This part hangs a robot's left elbow drive from the upper arm. Origin: the elbow axis, at the arm's middle. x is outward, y backward, z up.

- Drive output at x = 33.5, facing outward: 16 mm pilot 1.5 high, six M3 threads on a 30 mm circle, and a 3 mm pin standing 2.5 mm on that circle, midway between two threads.
- The drive's body turns inside. It has a 31 mm radius from x = -9 out to x = 32, its edge chamfered 0.6, and at most a 23 mm radius from x = -9 to its other end at x = -32.5.
- The arm tube, 45 mm across, ends at z = 43. It has M3 threads at (±17, -4) and (±11, 14), and 3 mm dowel holes at (±17, 6).
- On the inner side, at x = -33.5, a bearing plate is screwed on: two M3 at y = ±6.5 and a 3 mm dowel between them, all at z = 38.5.

Fully bent, the forearm fills the room above the drive ahead of y = -15, from x = -32 to 32. The elbow peaks at 23 N m. 200 a year.

A cheek on the output and a bridge under the tube make the fork, in one piece because the full elbow torque turns the corner between them. The inner side stays open, so the drive can be slid in before the bearing plate closes it.

The bridge is 9 mm thick. Its underside at z = 34 clears the drive by 3 mm, and its front at y = -11 clears the forearm. But the M3 cap screws that hold it to the tube have heads 3 mm high, and on a flat underside the one at (17, -4) would stand less than 0.1 mm off the turning drive. So all four sit in counterbores in the underside, 6 mm across and 1 mm deep, which gives that head 1 mm of room. The cheek is 7 mm thick, with countersunk screws.

The outer corner is sloped and rounded, which thins it. A 6.2 mm radius inside puts metal back, and still clears the drive's chamfered edge by 0.8 mm. That leaves 4.25 mm at the thinnest place, over 32 mm of width. About 17 of the 23 N m twist this section: 17,000 / (0.305 x 32 x 4.25²) = 96 MPa in shear. In 7075, which yields in shear near 290, that leaves a factor of three. It is milled from solid.

CAD program (CadQuery, mm):

```python
"""Left elbow fork."""

import math
import cadquery as cq

PITCH = 0.5  # of the M3 threads
CLEARANCE = 3.4
CAP_HEAD = 5.5  # ISO 4762
SUNK_HEAD = 2.24  # ISO 10642, times the thread
DRILL_POINT = math.tan(math.radians(20))  # 140 degree carbide drills
LEAD_IN = 0.4
PIN_LENGTH, PIN_FIT = 8, 0.02  # ISO 2338; one hole is reamed so much under size, the other so much over

SCREW_D = 3
OUTPUT_R, DOWEL_ANGLE = 15, 30
PILOT_R, PILOT_HEIGHT = 8, 1.5
DOWEL_D, DOWEL_HEIGHT = 3, 2.5
ELBOW_FACE = 33.5
DISC_THICK = 7
FORK_TOP, FORK_BASE, FORK_FRONT, FORK_BACK, ELBOW_R = 43, 9, -11, 21, 29
FORK_ROOT_R = 6.2  # inside the fork's rounded shoulder, between bridge and cheek
FORK_SINK = 1  # depth of the bridge's counterbores, which keep the screws' heads off the turning drive
FORK_BOLTS = [(a * x, y) for a in (-1, 1) for x, y in ((17, -4), (11, 14))]
FORK_DOWELS = [(a * 17, 6, FORK_TOP) for a in (-1, 1)]
ELBOW_EAR_DOWEL = (-ELBOW_FACE, 0, FORK_TOP - FORK_BASE / 2)
ELBOW_EAR_BOLTS = [(-ELBOW_FACE, a * 6.5, FORK_TOP - FORK_BASE / 2) for a in (-1, 1)]
EAR_GRIP, EAR_SCREW = 4, 8
ELBOW_DRIVE = cq.Plane(origin=(ELBOW_FACE, 0, 0), xDir=(0, 1, 0), normal=(-1, 0, 0))


def polar(r, angle):
    return r * math.cos(angle), r * math.sin(angle)


def spun(*corners):
    """A solid about Z from its half section (r, z)."""
    return cq.Workplane("XZ").polyline(corners).close().revolve(360, (0, 0, 0), (0, 1, 0))


def sideways(tool):
    """A tool that cuts down from the origin, turned to cut along +X."""
    return tool.rotate((0, 0, 0), (0, 1, 0), -90)


outside, under = ELBOW_FACE + DISC_THICK, FORK_TOP - FORK_BASE

# Cheek: a circle about the elbow's axis with tangents to the bridge's top corners
start = polar(ELBOW_R, math.atan2(FORK_TOP, FORK_BACK) - math.acos(ELBOW_R / math.hypot(FORK_BACK, FORK_TOP)))
end = polar(ELBOW_R, math.atan2(FORK_TOP, FORK_FRONT) + math.acos(ELBOW_R / math.hypot(FORK_FRONT, FORK_TOP)))
cheek = (
    cq.Workplane("YZ", origin=(ELBOW_FACE, 0, 0))
    .moveTo(*start)
    .lineTo(FORK_BACK, FORK_TOP)
    .lineTo(FORK_FRONT, FORK_TOP)
    .lineTo(*end)
    .threePointArc((0, -ELBOW_R), start)
    .close()
    .extrude(DISC_THICK)
    .faces(">X")
    .edges()
    .chamfer(1.5)
)

# Bridge
bridge = cq.Workplane("XY", origin=(-ELBOW_FACE, FORK_FRONT, under)).box(
    2 * ELBOW_FACE, FORK_BACK - FORK_FRONT, FORK_BASE, centered=False
)
root = ((ELBOW_FACE, (FORK_FRONT + FORK_BACK) / 2, under))
fork = cheek.union(bridge).edges(cq.selectors.NearestToPointSelector(root)).fillet(FORK_ROOT_R)

# Rounded shoulder
shoulder = (
    cq.Workplane("XZ")
    .polyline([(-40, FORK_TOP), (-40, -40), (outside, -40), (outside, 30), (26, FORK_TOP)])
    .close()
    .extrude(40, both=True)
    .edges(cq.selectors.NearestToPointSelector((outside, 0, 30)))
    .fillet(10)
    .edges(cq.selectors.NearestToPointSelector((26, 0, FORK_TOP)))
    .fillet(8)
)
fork = fork.intersect(shoulder)

# Pilot, dowel hole and screw holes for the elbow's output
depth = PILOT_HEIGHT + 0.5
pilot = spun((0, 0), (PILOT_R + LEAD_IN, 0), (PILOT_R, -LEAD_IN), (PILOT_R, -depth), (0, -depth))
fork = fork.cut(sideways(pilot).translate((ELBOW_FACE, 0, 0)))
fork = (
    fork.copyWorkplane(cq.Workplane(ELBOW_DRIVE))
    .pushPoints([polar(OUTPUT_R, math.radians(DOWEL_ANGLE))])
    .hole(DOWEL_D + 0.1, DOWEL_HEIGHT + 0.5)
)
fork = (
    fork.copyWorkplane(cq.Workplane("YZ", origin=(outside, 0, 0)))
    .polarArray(OUTPUT_R, 0, 360, 6)
    .cskHole(CLEARANCE, SUNK_HEAD * SCREW_D, 90)
)

# Counterbored screw holes, from under the bridge
fork = (
    fork.copyWorkplane(cq.Workplane(cq.Plane(origin=(0, 0, under), xDir=(-1, 0, 0), normal=(0, 0, -1))))
    .pushPoints(FORK_BOLTS)
    .cboreHole(CLEARANCE, CAP_HEAD + 0.5, FORK_SINK)
)

# Blind threads for the ear's screws, over a tap-drill hole with its point
tap_depth = math.ceil(2 * (EAR_SCREW - EAR_GRIP + 1.5 * PITCH)) / 2
core, drill_depth = (SCREW_D - PITCH) / 2, tap_depth + 2 * PITCH
thread = sideways(
    spun(
        (0, 0),
        (SCREW_D / 2, 0),
        (SCREW_D / 2, -tap_depth),
        (core, -tap_depth),
        (core, -drill_depth),
        (0, -drill_depth - core * DRILL_POINT),
    )
)
for place in ELBOW_EAR_BOLTS:
    fork = fork.cut(thread.translate(place))

# Blind holes for pressed dowels
r, depth = (DOWEL_D - PIN_FIT) / 2, PIN_LENGTH / 2 + 1
reamed = spun((0, 0), (r, 0), (r, -depth), (0, -depth - r * DRILL_POINT))
for place in FORK_DOWELS:
    fork = fork.cut(reamed.translate(place))
fork = fork.cut(sideways(reamed).translate(ELBOW_EAR_DOWEL))

result = fork
```
